A change-over switch of about 5 kg has to stand on a steel mounting plate. Take the point on the plate under its drive shaft as zero, x to the right, y up the plate, heights off the plate.

The plate is tapped M5 at x = 53 and 169, y = ±59. The switch's rear lies at height 10, from x = −18 to 162 and y = ±50. From its right end, at x = 162, two M4 tie rods stick out at y = ±44, height 16; they clamp with 400 N each. An M3 spacer 8 mm long stands under the frame at (0, 25) and earths it. Another bracket begins at x = −18.5. Hand or motor puts 11 N m on the shaft, and the motor, which is bolted to the switch, 17 N m when it stalls. Yearly quantity: 600.

The rods already clamp the switch together, so the base can hang on them and needs no lugs on the housings. It is an angle of 2 mm galvanised DX51D, laser cut with one fold. The sheet's 2 mm and the 8 mm spacer together fill the gap under the frame.

The upstand lies against the switch's end and is 23 mm high, with 4.5 mm holes for the two rods. The spacer's screw is countersunk from below, so the base lies flat on the plate.

The M5 screws must be reached past the switch. A cross strip 16 mm wide and two ears therefore carry their holes out to y = ±59. The ears run on beyond the upstand, and a 2 mm gap keeps them clear of the fold.

The hand's 11 N m over four screws, each 83 mm from their common centre, is only 33 N a screw. The motor's torque, even when it stalls, is taken up within the switch that it is bolted to.

The model, in FreeCAD:

```python
"""Switch base. Carries mechanism and poles on four screws of its own."""

import math

import FreeCAD as App
import Part
from FreeCAD import Vector

SHEET, BEND_R = 2, 2
PLATE_Y = -15
SWITCH_Y = -96.5
SWITCH_H = 100
MECH_X, MECH_W = 43, 36
POLE_W = 35
POLE_D = 68
COVER_D = 7
DECK_PITCH = POLE_D + COVER_D
POLE_X = [MECH_X + MECH_W / 2 + POLE_W * (i + 0.5) for i in range(4)]  # N, L1, L2, L3
TIE_U = 28
TIE_V = 44
TIE_HOLE = 4.5
TIES = [(deck * DECK_PITCH / 2 + edge * TIE_U, j * TIE_V) for deck in (1, -1) for edge in (1, -1) for j in (1, -1)]  # through all four corners of each pole
END_COVER = 4
SWITCH_RIGHT = POLE_X[-1] + POLE_W / 2 + END_COVER
FEET_X, FEET_Z = (-86, POLE_X[0] + POLE_W / 2, 212), 59  # x of three pairs of screws, the first of them the other bracket's; all stand 59 above and below the shaft
FRAME_POST_Y = 25
SUNK_HEAD = 6.72


def outline(points):
    """A polygon; a corner given as (x, y, radius) is rounded."""
    corners = [Vector(p[0], p[1], 0) for p in points]
    bends = []
    for k, point in enumerate(points):
        corner = corners[k]
        if len(point) == 2:
            bends.append([corner])
            continue
        radius = point[2]
        before = (corners[k - 1] - corner).normalize()
        after = (corners[(k + 1) % len(corners)] - corner).normalize()
        half = before.getAngle(after) / 2
        reach = radius / math.tan(half)
        middle = corner + (before + after).normalize() * (radius / math.sin(half) - radius)
        bends.append([corner + before * reach, middle, corner + after * reach])
    edges = []
    for k, bend in enumerate(bends):
        edges.append(Part.LineSegment(bends[k - 1][-1], bend[0]).toShape())
        if len(bend) == 3:
            edges.append(Part.Arc(*bend).toShape())
    return Part.Face(Part.Wire(edges))


def folded(line, thickness, radius):
    """The section of a sheet along its middle line, with square bends of that inside radius."""
    ways = [(Vector(*b) - Vector(*a)).normalize() for a, b in zip(line, line[1:])]
    sides = {1: [], -1: []}
    for k, point in enumerate(line):
        near = ways[max(k - 1, 0):k + 1]
        across = sum((Vector(-w.y, w.x, 0) for w in near), Vector()) * (thickness / 2)
        for side, points in sides.items():
            p = Vector(*point) + across * side
            inside = near[0].cross(near[-1]).z * side > 0
            points.append((p.x, p.y) if len(near) == 1 else (p.x, p.y, radius if inside else radius + thickness))
    return outline(sides[-1] + sides[1][::-1])


def switch_angle(side, end, foot_x, bolts_v):
    """An angle under the switch; side is 1 for this base, and -1 for the bracket on its left. Its upstand takes the two rods nearest the plate, its ears two screws. The origin is on the plate, under the main shaft."""
    upstand, rod = end + side * SHEET / 2 - MECH_X, PLATE_Y - SWITCH_Y - TIES[0][0]
    x, edge, root = foot_x - MECH_X, SWITCH_H / 2 + 1, upstand - 5 * side
    tip, inner = x + 7 * side, root - 10 * side
    section = folded([((side - MECH_W) / 2, SHEET / 2), (upstand, SHEET / 2), (upstand, rod + 7)], SHEET, BEND_R)
    section.rotate(Vector(0, 0, 0), Vector(1, 0, 0), 90)
    section.translate(Vector(0, -edge, 0))
    angle = section.extrude(Vector(0, 2 * edge, 0))
    ears, holes = [], []
    for s in (-1, 1):
        ear = outline([(inner, s * edge), (root, s * edge), (root, s * (edge + SHEET)), (tip, s * (edge + SHEET), 2), (tip, s * (FEET_Z + 6), 2), (inner, s * (FEET_Z + 6), 2)])
        ears.append(ear.extrude(Vector(0, 0, SHEET)))
        holes.append(Part.makeCylinder(5.5 / 2, 3 * SHEET, Vector(x, s * FEET_Z, -SHEET)))
        holes.append(Part.makeCylinder(TIE_HOLE / 2, 2 * SHEET, Vector(upstand - SHEET, s * bolts_v, rod), Vector(1, 0, 0)))
    return angle.multiFuse(ears).removeSplitter().cut(holes)


x = FEET_X[1] - MECH_X
base = switch_angle(1, SWITCH_RIGHT, FEET_X[2], TIE_V)
strap = outline([(x - 8, -FEET_Z - 6, 2), (x + 8, -FEET_Z - 6, 2), (x + 8, FEET_Z + 6, 2), (x - 8, FEET_Z + 6, 2)])
base = base.fuse(strap.extrude(Vector(0, 0, SHEET))).removeSplitter()
for y in (-FEET_Z, FEET_Z):
    base = base.cut(Part.makeCylinder(5.5 / 2, 3 * SHEET, Vector(x, y, -SHEET)))

# Countersunk from below, at 90 degrees
post = Vector(0, FRAME_POST_Y, 0)
base = base.cut(Part.makeCylinder(3.4 / 2, 2 * SHEET, post))
base = base.cut(Part.makeCone(SUNK_HEAD / 2, 3.4 / 2, (SUNK_HEAD - 3.4) / 2, post))

result = base
Part.show(result)
```
